- Body of a small case beside a motor on an outdoor soil tester. It keeps rain off a signal board; two side plates and a lid on a gasket complete it. 100 a year.
- Datum: centre of the back, y upward. The complete case may be 100 wide, 170 high and 75 deep.
- Motor: two M5 screws at x -25 and 15, y -32. Its leads come through at x 0, y -32, 20 mm wide.
- Board: 70 x 76 mm, on four press-in standoffs for 4.2 mm holes, 62 x 68 apart, centred at y 27.
- Through the bottom: two 12 mm grommets and an M20 conduit gland.
- One M4 earth stud. The lid takes four ST4.2 tapping screws, at ±38, ±72.
- Vibration and driven rain.

Four folded walls would leave four open corners for the rain. I fold only the top and bottom from one sheet, and leave the sides to flat plates that are welded on all round. The body is 91 mm wide, so two 1.5 mm sides bring the case to 94; it is 160 high and 65 deep.

Top and bottom end in lips turned 13 mm inward. They give the gasket a flat seat, and the lid's screws bite into 3.3 mm pilot holes there, so no nuts are needed.

Apart from the motor's leads, all cables leave through the bottom, where water drips off: two 12 mm holes and one of 20.2 mm. The back has 5.5 mm holes for the motor's screws, a 20 mm hole for its leads, 4.2 mm holes for the standoffs and a 4 mm one for the earth stud.

Set dry on the motor, the back would let in rain that creeps between them, through the leads' hole and the two screw holes. So it is set on a closed bead of silicone sealant round all three, of the neutral-curing kind, which gives off no acid to attack the steel or the board. Whoever takes the case off must cut the bead and lay a new one. The leads' hole is also a bare 1.5 mm edge, which vibration can work through their insulation, so they wear a heat-shrink sleeve with a 1 mm wall, 15 mm to either side of the sheet. Shrunk tight, it can't creep away from the edge.

DC01 of 1.5 mm folds tightly, welds cleanly and is powder coated afterwards.

The part in build123d (millimetres):

```python
"""Amplifier box."""

from functools import cache
from build123d import *

CUT = Mode.SUBTRACT
SIDES = (1, -1)
SHEET = 1.5
TAP_PILOT = 3.3  # for ST4.2 tapping screws
MOTOR_AT = (-29, -130)  # the motor's axis, measured on the machine
BOX_AT = (-129, 260)
BOX = (94, 160, 65)
AMPLIFIER, AMPLIFIER_AT = (70, 76), 27
EARTH = {"box": (-30, -60), "cover": (20, 30), "floor": (34, 130), "top": (110, -110), "front": (-90, 60), "side": (45, 270)}  # "box" is this part's stud; the others belong to other parts


def corners(width, height, about=(0, 0)):
    return [(about[0] + a * width / 2, about[1] + b * height / 2) for a, b in ((-1, -1), (1, -1), (1, 1), (-1, 1))]


def box_of(u0, u1, v0, v1, radius=0):
    return [(u0, v0, radius), (u1, v0, radius), (u1, v1, radius), (u0, v1, radius)]


def prism(outline, depth, plane=Plane.XY, mode=Mode.ADD):
    """Extrudes a polygon; a third number at a corner is its radius."""
    with BuildSketch(plane) as sketch:
        Polygon(*[p[:2] for p in outline], align=None)
        for u, v, *radius in outline:
            if radius and radius[0]:
                fillet(sketch.vertices().sort_by_distance((u, v, 0))[0], radius[0])
    extrude(sketch.sketch, depth, dir=plane.z_dir, mode=mode)


def discs(diameter, places, depth, plane=Plane.XY, mode=Mode.ADD):
    with BuildSketch(plane) as sketch:
        with Locations(*places):
            Circle(diameter / 2)
    extrude(sketch.sketch, depth, dir=plane.z_dir, mode=mode)


def holes(diameter, places, plane=Plane.XY, reach=800):
    discs(diameter, places, 2 * reach, plane.offset(-reach), CUT)


def bend_radius(thickness):
    return thickness if thickness < 6 else 8


def fold(line, thickness, length, plane):
    """Sheet bent along a line of (u, v) points; the metal lies to the left of the line."""
    points, radius = [Vector(p) for p in line], bend_radius(thickness)
    ways = [(b - a).normalized() for a, b in zip(points, points[1:])]
    near, far = [], []
    for point, before, after in zip(points, [ways[0], *ways], [*ways, ways[-1]]):
        turn, middle = before.cross(after).Z, before + after
        other = point + Vector(-middle.Y, middle.X) * (thickness / (1 + before.dot(after)))
        near.append((point.X, point.Y, abs(turn) > 1e-6 and radius + thickness * (turn > 0)))
        far.append((other.X, other.Y, abs(turn) > 1e-6 and radius + thickness * (turn < 0)))
    prism(near + far[::-1], length, plane)


def tray(outline, thickness, walls):
    """A sheet on z = 0 with walls bent up. The outline runs anticlockwise; walls gives an edge's height, or its line of (outward, up) points."""
    points, count, setback = [Vector(p[:2]) for p in outline], len(outline), 2 * thickness
    ways = [(points[(k + 1) % count] - points[k]).normalized() for k in range(count)]
    inward, floor = [Vector(-w.Y, w.X) for w in ways], []
    for k in range(count):
        before, after = setback * ((k - 1) % count in walls), setback * (k in walls)
        slide = (before - after * inward[k].dot(inward[k - 1])) / ways[k].dot(inward[k - 1])
        floor.append(points[k] + inward[k] * after + ways[k] * slide)
    prism([(p.X, p.Y) for p in floor], thickness)
    for k, wall in walls.items():
        line = wall if isinstance(wall, list) else [(0, wall)]
        meets = [(k + step) % count in walls for step in (-1, 1)]
        start, end = floor[k] + ways[k] * 0.5 * meets[0], floor[(k + 1) % count] - ways[k] * 0.5 * meets[1]
        plane, length = Plane(end - inward[k] * setback, -inward[k], -ways[k]), (end - start).length
        fold([(-setback - 2, 0), (0, 0), *line], thickness, length, plane)
        top = line[0][1] - (setback + 0.5) * (len(line) > 1)
        for met, other, offset in zip(meets, (k - 1, (k + 1) % count), (length, -thickness - 0.3)):
            if met and abs(ways[k].dot(ways[other])) < 1e-6:  # the wall runs on to close its corner
                prism(box_of(-thickness, 0, setback + 0.5, top), thickness + 0.3, plane.offset(offset))


def board_holes(size, about=(0, 0)):
    return corners(size[0] - 8, size[1] - 8, about)


BOX_SCREWS = [(MOTOR_AT[1] - 4 + s * 20 - BOX_AT[0], 228 - BOX_AT[1]) for s in SIDES]
BOX_GROMMETS, BOX_GLAND = [(-30, 36), (-10, 36)], (24, 34)
BOX_LIP = 13
BOX_LID_SCREWS = corners(BOX[0] - 18, BOX[1] - 16)


@cache
def make_amplifier_box():
    width, height, depth = BOX
    with BuildPart() as p:
        lipped = [(0, depth), (-BOX_LIP, depth)]
        tray(corners(width - 2 * SHEET, height), SHEET, {0: lipped, 2: lipped})
        holes(5.5, BOX_SCREWS)
        holes(20, [(0, BOX_SCREWS[0][1])], reach=5)  # the motor's leads pass in a sleeve; a closed bead of sealant runs round this hole and the screws'
        holes(4.2, board_holes(AMPLIFIER, (0, AMPLIFIER_AT)))
        holes(4, [EARTH["box"]])
        holes(12, BOX_GROMMETS, Plane.XZ.offset(height / 2), 5)
        holes(20.2, [BOX_GLAND], Plane.XZ.offset(height / 2), 5)
        holes(TAP_PILOT, BOX_LID_SCREWS, Plane.XY.offset(depth), 5)
    return p.part


result = make_amplifier_box()
```
